In a welded robot frame, a 100 mm square rail butts square against the side of a 100 mm square beam, with their undersides flush. The butt weld alone is a poor joint, so a piece underneath has to tie the two together.

Take the beam's side face as datum. The beam lies from 0 to 100 mm behind it, and the rail runs forward from it. The next rail is 340 mm along the beam, with the same joint.

The robot bends the rail up and down with 1,000 N m and twists it sideways, in plan, with 750 N m. The undersides of the tubes are 75 mm above the floor, and forks need 60 mm. The frame is painted after welding. We need 2,000 a year.

The piece works as a flat tie under both tubes, so a 10 mm laser-cut plate of S235 is enough, tumbled to break its edges. It leaves 65 mm above the floor.

Bending of 1,000 N m over the tube's 100 mm height pulls with about 10 kN. The sideways moment sets the width: at the beam's face the plate is 260 mm wide, so 750,000 / (10 x 260² / 6) gives 7 MPa. Two such plates, 340 mm apart, still leave 80 mm between them.

It reaches 90 mm back under the beam, 10 mm short of the far side, which leaves a ledge for the fillet. Forward it runs 105 mm under the rail. There it tapers at 45 degrees to 140 mm, 20 mm more than the rail on each side, so there is a ledge for the weld and the sideways stiffness falls off before the plate ends. Up and down, the stiffness still ends at one line, the front edge across the rail.

CAD program (build123d, mm):

```python
"""Splice plate.

The beam's side face is at y = -45, and the rail runs from it toward -y. The tubes lie on the top face, z = 10.
"""

import math
from build123d import *

def polar(r, angle, about=(0, 0)):
    return about[0] + r * math.cos(math.radians(angle)), about[1] + r * math.sin(math.radians(angle))


def both_sides(half):
    """The outline that is symmetric about v, from its right half listed upward."""
    return [*half, *((-c[0], *c[1:]) for c in half[::-1])]


def spot(axis, uv, level):
    return Vector({"x": (level, *uv), "y": (uv[0], level, uv[1]), "z": (*uv, level)}[axis])


def seat(axis, uv, level, sense=1, turn=0):
    """The place of a round part whose z runs along that axis."""
    return Plane(spot(axis, uv, level), x_dir=spot(axis, polar(1, turn), 0), z_dir=spot(axis, O, sense)).location


O = (0, 0)
GUSSET_T = 10
SPLICE = both_sides([(70, -150), (130, -90), (130, 45)])
UP = (Align.CENTER, Align.CENTER, Align.MIN)
CUT = Mode.SUBTRACT


def corners_of(corners):
    """Each corner with the directions to its neighbours and its radius."""
    points = [Vector(c[0], c[1]) for c in corners]
    for k, c in enumerate(corners):
        yield points[k], (points[k - 1] - points[k]).normalized(), (points[(k + 1) % len(points)] - points[k]).normalized(), c[2] if len(c) > 2 else 0


def outline(corners):
    """The sketch of a polygon with rounded corners."""
    arcs = []
    for p, a, b, r in corners_of(corners):
        half = math.radians(a.get_angle(b)) / 2
        arcs.append([p + a * (r / math.tan(half)), p + (a + b).normalized() * (r / math.sin(half) - r), p + b * (r / math.tan(half))] if r else [p])
    edges = []
    for arc, following in zip(arcs, arcs[1:] + arcs[:1]):
        edges += [Edge.make_three_point_arc(*arc)] if len(arc) == 3 else []
        edges.append(Edge.make_line(arc[-1], following[0]))
    return Face(Wire(edges))


def laid(axis, level, sketch):
    """An outline or sketch, laid across that axis."""
    flat = {"x": Plane.YZ, "y": Plane.XZ, "z": Plane.XY}[axis]
    return Plane(spot(axis, O, level), x_dir=flat.x_dir, z_dir=flat.z_dir) * (outline(sketch) if isinstance(sketch, list) else sketch)


def prism(axis, sketch, a, b, mode=Mode.ADD):
    extrude(laid(axis, a, sketch), amount=abs(b - a), dir=spot(axis, O, math.copysign(1, b - a)), mode=mode)


def plain_holes(axis, points, d, a, b):
    with Locations([seat(axis, p, min(a, b)) for p in points]):
        Cylinder(d / 2, abs(b - a), align=UP, mode=CUT)


corners = SPLICE
t = GUSSET_T
holes = ()
d = 0

with BuildPart() as part:
    prism("z", corners, 0, t)
    if holes:
        plain_holes("z", holes, d, 0, t)

result = part.part
```
